Six M4 cap screws fasten a robot's cast aluminium wrist to its drive, and this part lies under their heads to keep them from sinking into the casting. The screws stand evenly on a 17 mm circle round the drive's axis and are tightened to about 4 kN each. They pass a 6 mm web with 4.5 mm holes and a 10 mm hole in its centre. The heads are 7 mm across and 4 high. They lie in a recess 24.25 mm wide and 8 mm deep, which a cap 1.8 mm thick then closes. The part is brought in through a hole of the same 24.25 mm. The joint reverses at up to 57 N m; 400 are needed a year.

Screws on a 17 mm circle stand 8.5 mm apart, so six ordinary 9 mm washers would overlap. One disc under all six heads solves that.

Bare heads would press on π/4 × (7² − 4.5²) = 23 mm² each, or about 177 MPa, close to what the casting can bear. The disc spreads 24 kN over some 280 mm², about 86 MPa on average.

It is 24 mm across, the most that slips through the 24.25 mm hole. Thickness is bounded by the recess: 2 mm, with 4 mm of head and 1.8 mm of cap, fills 7.8 of the 8 mm.

I cut the disc by laser from S235 and drill six 4.3 mm holes in a jig, which leaves 1.35 mm of rim outside each. It needs no centre hole, since nothing comes through the web there. Zinc plating keeps it from rusting.

CAD program (CadQuery, mm):

```python
"""Blade washer."""

import cadquery as cq

OUT_PCD, OUT_SCREW, OUT_COUNT = 17, 4, 6   # flat strain wave, size 20, 70 x 30 with its output bearing
BLADE_WASHER = (24, 2)                     # one steel washer lies under all six heads

result = (
    cq.Workplane("XY")
    .circle(BLADE_WASHER[0] / 2)
    .polarArray(OUT_PCD / 2, 30, 360, OUT_COUNT)
    .circle((OUT_SCREW + 0.3) / 2)
    .extrude(BLADE_WASHER[1])
)
```
